- Stands a satellite antenna's mast on the edge of a drone's body.
- Datum: the top of the body's lug, z = 0, on the mast's axis. The plastic lug is 4 mm thick, rounded to a 10 mm radius, with a 4.5 mm hole on the axis.
- An M4 x 12 screw comes up through the lug.
- The mast is a carbon tube, 6 mm outside and 3 mm inside. Its lower end sits at z = 20 mm and the antenna's seat at z = 90 mm.
- The mast must come out for transport and go back without turning in flight.
- Allow for a 20 N knock at z = 92 mm, vibration, spray and sun.
- Yearly need: 2,000.

A 20 N knock at 92 mm tips the foot with 1.8 N·m. The base is 18 mm across, nearly as wide as the lug allows. Levering on its edge, 8.5 mm from the axis, the knock pulls the M4 screw with about 220 N.

All main features share one axis, so the foot is turned from 6061-T6 bar and drilled from both ends. The mast's socket is 6.1 mm across and 16 mm deep. Below, the M4 thread is 10 mm deep, of which the screw uses 8.

Above the base a cone leads to a 14 mm neck. Its wall round the socket is just under 4 mm, enough for an M3 set screw that holds the mast and lets it out again. Aluminium takes these small threads directly, without inserts. Black anodising protects it from the spray.

The model, in CadQuery:

```python
"""Antenna foot."""

import cadquery as cq

FOOT_D, FOOT_BASE, FOOT_NECK, FOOT_H, FOOT_SOCKET, FOOT_SCREW_Z = 18, 8, 14, 36, 16, 29
FOOT_THREAD, FOOT_DRILL = 10, 13
STALK_D = 6


def foot_profile():
    """(radius, z) up the outside of the mast's foot."""
    r, neck = FOOT_D / 2, FOOT_NECK / 2
    return [(r - 0.5, 0), (r, 0.5), (r, FOOT_BASE), (neck, FOOT_BASE + 6), (neck, FOOT_H - 1), (neck - 1, FOOT_H)]


foot = (
    cq.Workplane("XZ")
    .polyline([(0, 0), *foot_profile(), (0, FOOT_H)])
    .close()
    .revolve(360, (0, 0, 0), (0, 1, 0))
)
foot = foot.cut(cq.Workplane("XY", origin=(0, 0, FOOT_H)).circle((STALK_D + 0.1) / 2).extrude(-FOOT_SOCKET))
foot = foot.cut(cq.Workplane("XY").circle(4 / 2).extrude(FOOT_THREAD))  # M4
foot = foot.cut(cq.Workplane("XY").circle(3.3 / 2).extrude(FOOT_DRILL))
foot = foot.cut(cq.Workplane("YZ").center(0, FOOT_SCREW_Z).circle(3 / 2).extrude(FOOT_D))  # M3

result = foot
```
